A 75 kg cleaning robot needs a floating front bumper that feels a touch and passes on a 0.4 m/s blow (6 J). 1,500 a year.

Datum: chassis front flange (x forward), centreline (y right), floor (z up), in mm.

- Four rubber mounts, M4 × 6 studs upward, top faces at z 193: x −30, y ±112; x −125, y ±238.
- Rubber stops at z 152: faces at x 17, y ±40, and x 10, y ±115. Contact after about 5 mm; total travel 12 mm.
- Switch plungers at z 165.5, pointing outward at 45°: tips at x −15, y −238 and x 12, y 247.5.
- Camera on top: foot at z 179, M3 threads at x 7, y ±44, lead at x 13. Its body spans x −2 to 20, y ±61 at the foot and x −5.5 to 2, y ±77 at z 207; its top is at z 211.
- A lidar head hangs at z 216.
- Side covers' inner faces: y ±265.5 at z 175, ±267 at z 45. The bumper slides behind them. Their front edges: x −82.5 up to z 123, about x −158 above that.
- A sheet wall crosses behind the cap: front face at x −159, with windows for the bumper's sides at y ±245 to ±265, up to z 215.
- Side brush: axis x −35, y 203; radius 55 at z 45.
- Caster: swivels about x −43, y 0. Its 75 mm wheel reaches x 18.5 when it points forward, as it does after reversing.

The bumper must be light, take knocks and carry a camera, and its corners have to follow the switches and the brush. That is one hollow moulding in PC-ABS, which is tough enough for blows.

The wall grows from 2.6 mm at the lower rim to 3.4 mm near the shoulder, which gives the core its draft. The front lies about 5 mm ahead of the middle stops, so the switches work before rubber meets plastic. A plain lower rim would meet the caster's wheel, when that points forward, after less than 8 mm, over 4 mm short of the 12 mm travel. So the rim has a notch in the middle, 70 mm wide and up to z 65. At full travel it clears the wheel by about 4 mm, even as that swivels; a notch 60 mm wide would leave only 2 mm at its sides. Above the shoulder the skin leans in to a cap at z 212, 4 mm under the lidar.

The right corner bulges forward to make room for the brush, and two ribs stand on its side wall. The sides run 1.5 mm inside the covers, and their ends lean so that they slide back freely.

Four 10 mm bosses hang from the cap. Their 5 mm bores take melted-in M4 inserts. A pocket in the cap seats the camera, with two screw holes and a 10 mm hole for its lead.

The model, in build123d:

```python
"""Bumper. Here x points backward, and the chassis's front flange stands at x -285; y and z are the brief's."""

import math
from build123d import *

WALL = 3
ROOT_R = WALL / 2  # in the inside corners of the mouldings
CLEARANCE = 45
BELT_Z = 175
CAP_Z = 212
SLOT_END_X = -130
SKIRT_Y = 270
SKIRT_TOP_Y = 268.5
HATCH_X, HATCH_L, HATCH_Z = -94, 218, 123
BUMPER_Y, BUMP_LAP, BUMP_TRAVEL = 264, 2, 12  # its sides lie 4.5 mm inside the outer faces of the side covers, and slide back behind them
CHASSIS_Z = 170
CHASSIS_T = 3
FLOOR_Z = CHASSIS_Z + CHASSIS_T
BUMPER_BOSSES, BUMPER_MOUNT_H = [(-255, -112), (-255, 112), (-160, -238), (-160, 238)], 20
CUT = Mode.SUBTRACT
X, Y, Z = Vector(1, 0, 0), Vector(0, 1, 0), Vector(0, 0, 1)
AXES = {"x": X, "y": Y, "z": Z}


def spot(axis, u, v, w):
    return Vector({"x": (w, u, v), "y": (u, w, v), "z": (u, v, w)}[axis])


def sketch(axis, corners, w):
    """A face through corners (u, v) or (u, v, radius)."""
    points, arcs = [spot(axis, c[0], c[1], w) for c in corners], []
    for k, (p, c) in enumerate(zip(points, corners)):
        if len(c) < 3 or not c[2]:
            arcs.append((p, None, p))
            continue
        a, b = (points[k - 1] - p).normalized(), (points[(k + 1) % len(points)] - p).normalized()
        half = math.radians(a.get_angle(b)) / 2
        run = c[2] / math.tan(half)
        arcs.append((p + a * run, p + (a + b).normalized() * (c[2] / math.sin(half) - c[2]), p + b * run))
    edges = []
    for (start, middle, end), following in zip(arcs, arcs[1:] + arcs[:1]):
        if middle is not None:
            edges.append(Edge.make_three_point_arc(start, middle, end))
        if (following[0] - end).length > 1e-5:
            edges.append(Edge.make_line(end, following[0]))
    return Face(Wire(edges))


def shrunk(corners, by):
    """The outline that lies so far inside."""
    points = [Vector(c[0], c[1]) for c in corners]
    hand = math.copysign(1, sum(points[k - 1].cross(p).Z for k, p in enumerate(points)))
    out = []
    for k, (p, c) in enumerate(zip(points, corners)):
        a, b = (p - points[k - 1]).normalized(), (points[(k + 1) % len(points)] - p).normalized()
        q = p + (Z.cross(a) + Z.cross(b)) * (hand * by / (1 + a.dot(b)))
        out.append((q.X, q.Y, c[2] - by * hand * math.copysign(1, a.cross(b).Z) if len(c) > 2 and c[2] else 0))
    return out


def box(u0, u1, v0, v1, r=0):
    return [(u0, v0, r), (u1, v0, r), (u1, v1, r), (u0, v1, r)]


def vee(u, root, tip, rise):
    """The section of a rib whose flanks rise so much for each millimetre; they have draft as the rib grows."""
    half = 0.3 + abs(tip - root) / rise
    return [(u - half, root), (u + half, root), (u + 0.3, tip), (u - 0.3, tip)]


def lofted(axis, sections):
    return Solid.make_loft([sketch(axis, corners, w).outer_wire() for w, corners in sections], ruled=True)


def slab(axis, corners, a, b, draft=0):
    """A sketch extruded from a to b; with draft (degrees) it narrows toward b."""
    if draft:
        return lofted(axis, [(a, corners), (b, shrunk(corners, abs(b - a) * math.tan(math.radians(draft))))])
    return Solid.extrude(sketch(axis, corners, a), AXES[axis] * (b - a))


def pin(axis, at, d, a, b, draft=0):
    """A cylinder from a to b; with draft it narrows toward b."""
    plane = Plane(spot(axis, at[0], at[1], a), z_dir=AXES[axis] * (b - a))
    if draft:
        return Solid.make_cone(d / 2, d / 2 - abs(b - a) * math.tan(math.radians(draft)), abs(b - a), plane)
    return Solid.make_cylinder(d / 2, abs(b - a), plane)


def pocket(axis, corners, a, b, draft=0):
    add(slab(axis, corners, a, b, draft), mode=CUT)


def studs(axis, places, d, a, b, draft=0):
    add([pin(axis, at, d, a, b, draft) for at in places])


def holes(axis, places, d, a, b, draft=0):
    add([pin(axis, at, d, a, b, draft) for at in places], mode=CUT)


def rims(shape, axis, *levels):
    """The edges that lie in those planes across the axis."""
    way = AXES[axis]
    return [edge for edge in shape.edges() if any(all(abs((edge @ s).dot(way) - w) < 0.001 for s in (0, 0.3, 1)) for w in levels)]


def eased(tool, r, axis, *levels):
    """A body that will hollow a piece, with its edges in those planes rounded."""
    return tool.fillet(r, rims(tool, axis, *levels))


POCKET_Z, EYE_HOLES, EYE_LEAD = 179, [(-292, -44), (-292, 44)], (-298, 0)

# the right corner bulges forward over the side brush
outline = [(-100, -BUMPER_Y), (-289.5, -BUMPER_Y, 80), (-317, 0, 1000), (-303.5, 128, 50), (-318, 168, 80), (-315, BUMPER_Y, 50), (-100, BUMPER_Y)]
foot = SKIRT_TOP_Y - SKIRT_Y
eye = lambda by: lofted("z", [(POCKET_Z - by, box(-330, -282 + by, -64 - by, 64 + by, 3 + by)), (CAP_Z + 1, box(-330, -277 + by, -84 - by, 84 + by, 3 + by))])
hatch, end, seat = HATCH_X - HATCH_L / 2 + 1 + BUMP_LAP, SLOT_END_X + BUMP_LAP, FLOOR_Z + BUMPER_MOUNT_H
with BuildPart() as p:
    add(lofted("z", [(CLEARANCE, shrunk(outline, foot)), (BELT_Z, outline), (CAP_Z, shrunk(outline, 12))]))
    room = lofted("z", [(CLEARANCE, shrunk(outline, foot + WALL - 0.4)), (BELT_Z - 0.5, shrunk(outline, WALL + 0.4)), (CAP_Z - WALL, shrunk(outline, 14.2))]) - eye(WALL)
    add(room.fillet(ROOT_R, [edge for edge in rims(room, "z", CAP_Z - WALL, POCKET_Z - WALL) if edge.center().X < -101]), mode=CUT)
    add(eased(eye(0), 1, "z", POCKET_Z), mode=CUT)
    # its ends lean by 4 degrees behind the side covers
    pocket("y", [(hatch - 1, 40), (-90, 40), (-90, 220), (end - 1, 220), (end + 6, HATCH_Z + 1), (hatch + 5, HATCH_Z + 1, 7)], -280, 280)
    pocket("z", box(SLOT_END_X + 3 - BUMP_TRAVEL, -90, 13.5 - BUMPER_Y, BUMPER_Y - 13.5, 3), CAP_Z - 10, CAP_Z + 1, -1)  # clears the sheet wall behind the cap
    pocket("x", [(-35.5, CLEARANCE - 5), (35.5, CLEARANCE - 5), (33.5, 65, 8), (-33.5, 65, 8)], -330, -290)  # clears the caster's wheel when it points forward
    for x in (-262, -254):  # ribs behind the side brush's corner
        add(lofted("z", [(z, vee(x, BUMPER_Y - root, BUMPER_Y - tip, 4)) for z, root, tip in ((CLEARANCE + 2, 0, 2.5), (BELT_Z - 0.5, 2, 7.5), (CAP_Z - 2, 13, 18))]))
    studs("z", BUMPER_BOSSES, 10, seat, CAP_Z - 1.5, -0.6)  # for the inserts of its rubber mounts
    holes("z", BUMPER_BOSSES, 5, seat, seat + 9)
    holes("z", BUMPER_BOSSES, 4.8, seat + 9, CAP_Z - WALL + 0.3, 0.6)
    holes("z", EYE_HOLES, 3.4, POCKET_Z - WALL, POCKET_Z)
    holes("z", [EYE_LEAD], 10, POCKET_Z - WALL, POCKET_Z)

result = p.part
```
